Sixty times a year we need the removable lid over the rear of a robot's hull, which gives access to fuses, boards and motors and must keep out a hose. From the hull's rear edge and middle line, it covers a 290 mm wide frame up to a seam at 418 mm, on a foam gasket with 14 mm side and rear rims and a 15 mm ledge at the seam, where M4 threads can go wherever the lid needs them; two handles fix four of them at (±138, 7) and (±138, 145). It passes a mast's lead in an M12 gland at (-73, 136), with four M6 bolts on a 70 mm circle round it, at 45 degrees to the hull's edges, into a pad of the frame, open under the gland and under the fitting at (-120, 162), that reaches in to x = -38 between 98 and 180 mm from the rear edge; M12 fittings at (-62, 380), (-120, 162) and (-61, 213), M22 switches at (-100, 275) and (-100, 330), and an M22 charge socket at (-100, 380); the mast takes a 200 N push 280 mm up.

The lid has no bends, so 7075-T6 sheet can be used: its high yield strength resists dents from boots and dropped tools. It is laser cut from 2 mm, 290 x 417.5 mm, which leaves 0.5 mm at the seam.

Foam leaks where a thin lid bows between screws. Twelve M4 screws join the four of the handles, so neighbours are never more than 92 mm apart along the rim.

The mast's foot clamps the sheet onto the frame with four M6 bolts in 6.6 mm holes. Its push makes 200 x 0.28 = 56 N m, which the bolts carry into the frame; the sheet, screwed down all round, helps to brace that place. The mast must therefore come off before the hatch does. Fittings get 12.3 and 22.3 mm holes, 0.3 mm over their threads.

CAD program (CadQuery, mm):

```python
"""Hatch. Lifts off once the mast is unbolted, and opens the way to fuses, boards and track motors while the arm stays on.

x = 0 is the hull's middle line; y = 0 lies 40 mm forward of its rear edge.
"""

import math
import cadquery as cq


def polar(r, angle):
    return r * math.cos(math.radians(angle)), r * math.sin(math.radians(angle))


def bolt_circle(d, count, start=0):
    return [polar(d / 2, start + 360 * k / count) for k in range(count)]


CLEAR = {3: 3.4, 4: 4.5, 5: 5.5, 6: 6.6, 8: 9}
HULL_X = 145
REAR_Y = -40
FRAME_RIM = 14
DECK_T = 2
HANDLE_FEET = (-33, 105)
DECK_SCREW_X = HULL_X - FRAME_RIM / 2
HANDLE_SCREWS = [(s * DECK_SCREW_X, y) for s in (1, -1) for y in HANDLE_FEET]
SEAM_Y, SEAM, CROSS_BAR = 378, 0.5, (363, 399)  # the seam, the gap left at it, and the frame's bar under it, from and to
HATCH_SCREWS = [(s * DECK_SCREW_X, y) for s in (1, -1) for y in (36, 193, 282)] + [(s * x, CROSS_BAR[0] + FRAME_RIM / 2) for s in (1, -1) for x in (46, DECK_SCREW_X)] + [(s * 46, HANDLE_FEET[0]) for s in (1, -1)]
PANEL_PARTS = {"Stop button": (-100, 235, 22), "Main switch": (-100, 290, 22), "Charge socket": (-100, 340, 22)}  # x, y, thread
VENT_AT = (-62, 340)  # the sealed hull breathes through its membrane
MAST_AT = (-73, 96)
MAST_BOLTS = bolt_circle(70, 4, 45)
ANTENNAS = {"Control antenna": (-120, 122), "Video antenna": (-61, 173)}

MAST_FOOT_BOLTS = [(MAST_AT[0] + x, MAST_AT[1] + y) for x, y in MAST_BOLTS]


def deck_sheet(low, high):
    return (
        cq.Workplane("XY", origin=(0, low, 0))
        .box(2 * HULL_X, high - low, DECK_T, centered=(True, False, False))
        .edges("|Z")
        .fillet(2)
    )


hatch = (
    deck_sheet(REAR_Y, SEAM_Y - SEAM)
    .faces(">Z")
    .workplane(origin=(0, 0, DECK_T))
    .pushPoints(HATCH_SCREWS + HANDLE_SCREWS)
    .hole(CLEAR[4])
    .pushPoints(MAST_FOOT_BOLTS)
    .hole(CLEAR[6])
    .pushPoints([MAST_AT, VENT_AT, *ANTENNAS.values()])
    .hole(12.3)
)
for x, y, d in PANEL_PARTS.values():
    hatch = hatch.pushPoints([(x, y)]).hole(d + 0.3)  # IEC 60947-5-1 D22

result = hatch
```
